This part holds the stator and both bearings of a drone's outrunner motor. Heights are above the arm's axis, on the rotor's axis.

It sits in a pod with an 85 register whose seat is at 4 and rim at 6; M3 screws come up at radius 37 on the diagonals, ending at 10.5. Bearings 12 x 28 x 8 lie at 6 to 14 and 29 to 37. The lower is fixed and takes 150 N of upward thrust; the upper slides on a wave washer 1.4 high. The stator has a 34.1 bore, is glued on and stands from 15.5 to 35.5, with its winding down to 13.

A magnet ring, 86 inside and 89 outside, spins down to 12, and cooling air must enter below it at 3 L/s. The winding's plug, 22 x 8 and 28 from the axis, is glued into the base, and its pins go down into a socket in the pod. Peak torque is 6 N m. Spray gets in. Make 1,200 a year.

Nearly every surface here is round about one axis, so it is turned from 6061-T6 bar in two chuckings. The plug's slot and the threads are milled after.

A 34 mm tower carries the stator, which stands on a 38 mm shoulder at 15.5. Glue holds it against the torque: 6 N m at a radius of 17 is 353 N, or 0.17 MPa on the joint's 2,136 mm². The lower bearing is pressed into a 27.98 seat from below. The bore then narrows to 24, and that step takes the thrust: 150 N on 163 mm² is under 1 MPa. The upper seat is 28.02, so its bearing slides on the washer. About 3 mm of wall remains round the upper bearing and 5 round the lower.

The flange's top is at 11, 2 below the winding. Its outer 3 mm steps down to 9, which opens a 3 mm gap under the magnet ring. Round 89 mm that is 840 mm², so 3 L/s enters at 3.6 m/s.

An 84.9 spigot centres the base, and the flange stays 0.2 above the pod's rim so that the seat carries it. The slot is 22.1 x 8.1.

The part in build123d (millimetres):

```python
"""Motor base."""

import math
from build123d import *

BOND = 0.1
LEAD_IN = 0.5  # chamfer at the mouth of a bearing seat
POD_R = 44.5
POD_TOP = 6
REGISTER_R = 42.5
REGISTER_Z = 4
COLUMN_CIRCLE = 37
BASE_TOP, TOWER_D, TOWER_TOP, STATOR_SEAT_D, TOWER_BORE = 11, 34, 37, 38, 24
INLET_Z, INLET_W = 9, 3  # the base's rim steps down under the magnet ring, where the cooling air enters
BEARING_W = 8
BEARING_Z = (6, 29)
BEARING_SEATS = (27.98, 28.02)
WAVE_WASHER = (27.6, 23, 0.3, 1.4)  # under the upper bearing: outside, inside, thickness, fitted height
PHASE_X = 28
PHASE_PLUG = (8, 22)
STATOR_Z = 15.5
DOWN = (Align.CENTER, Align.CENTER, Align.MAX)
CUT = Mode.SUBTRACT


def sin(a):
    return math.sin(math.radians(a))


def cos(a):
    return math.cos(math.radians(a))


def outline(points):
    return Polygon(*points, align=None)


def turned(points):
    """A body of revolution about z from its (radius, z) profile."""
    with BuildPart() as part:
        with BuildSketch(Plane.XZ):
            outline(points)
        revolve(axis=Axis.Z)
    return part.part


def sink(d, depth):
    """A flat-bottomed hole down from each current location."""
    Cylinder(d / 2, depth, align=DOWN, mode=CUT)


def on_circle(radius, angles=(45, 135, 225, 315)):
    return [(radius * cos(a), radius * sin(a)) for a in angles]


COLUMNS = on_circle(COLUMN_CIRCLE)
SEAT_R, WASHER_Z = [d / 2 for d in BEARING_SEATS], BEARING_Z[1] - WAVE_WASHER[3]
BASE_UNDER = [(REGISTER_R - 0.55, REGISTER_Z), (REGISTER_R - 0.05, REGISTER_Z + 0.5), (REGISTER_R - 0.05, POD_TOP + 0.2), (POD_R, POD_TOP + 0.2)]
BASE_TOWER = [(TOWER_D / 2 - 0.5, TOWER_TOP), (TOWER_D / 2, TOWER_TOP - 0.5), (TOWER_D / 2, STATOR_Z), (STATOR_SEAT_D / 2, STATOR_Z), (STATOR_SEAT_D / 2, BASE_TOP),
              (POD_R - INLET_W - 2, BASE_TOP), (POD_R - INLET_W, INLET_Z), (POD_R, INLET_Z)]
LOWER_SEAT = [(SEAT_R[0] + LEAD_IN, REGISTER_Z), (SEAT_R[0], REGISTER_Z + LEAD_IN), (SEAT_R[0], BEARING_Z[0] + BEARING_W), (TOWER_BORE / 2, BEARING_Z[0] + BEARING_W)]
UPPER_SEAT = [(SEAT_R[1] + LEAD_IN, TOWER_TOP), (SEAT_R[1], TOWER_TOP - LEAD_IN), (SEAT_R[1], WASHER_Z), (TOWER_BORE / 2, WASHER_Z)]

with BuildPart() as base:
    add(turned([*BASE_UNDER, *BASE_TOWER[::-1], *UPPER_SEAT, *LOWER_SEAT[::-1]]))
    with Locations(*((x, y, BASE_TOP) for x, y in COLUMNS)):
        sink(3, 8)  # M3
    with BuildSketch(Plane.XY.offset(REGISTER_Z)):  # seat of the phase plug
        with Locations((PHASE_X, 0)):
            SlotOverall(PHASE_PLUG[1] + BOND, PHASE_PLUG[0] + BOND, rotation=90)
    extrude(amount=BASE_TOP - REGISTER_Z, mode=CUT)

result = base.part
```
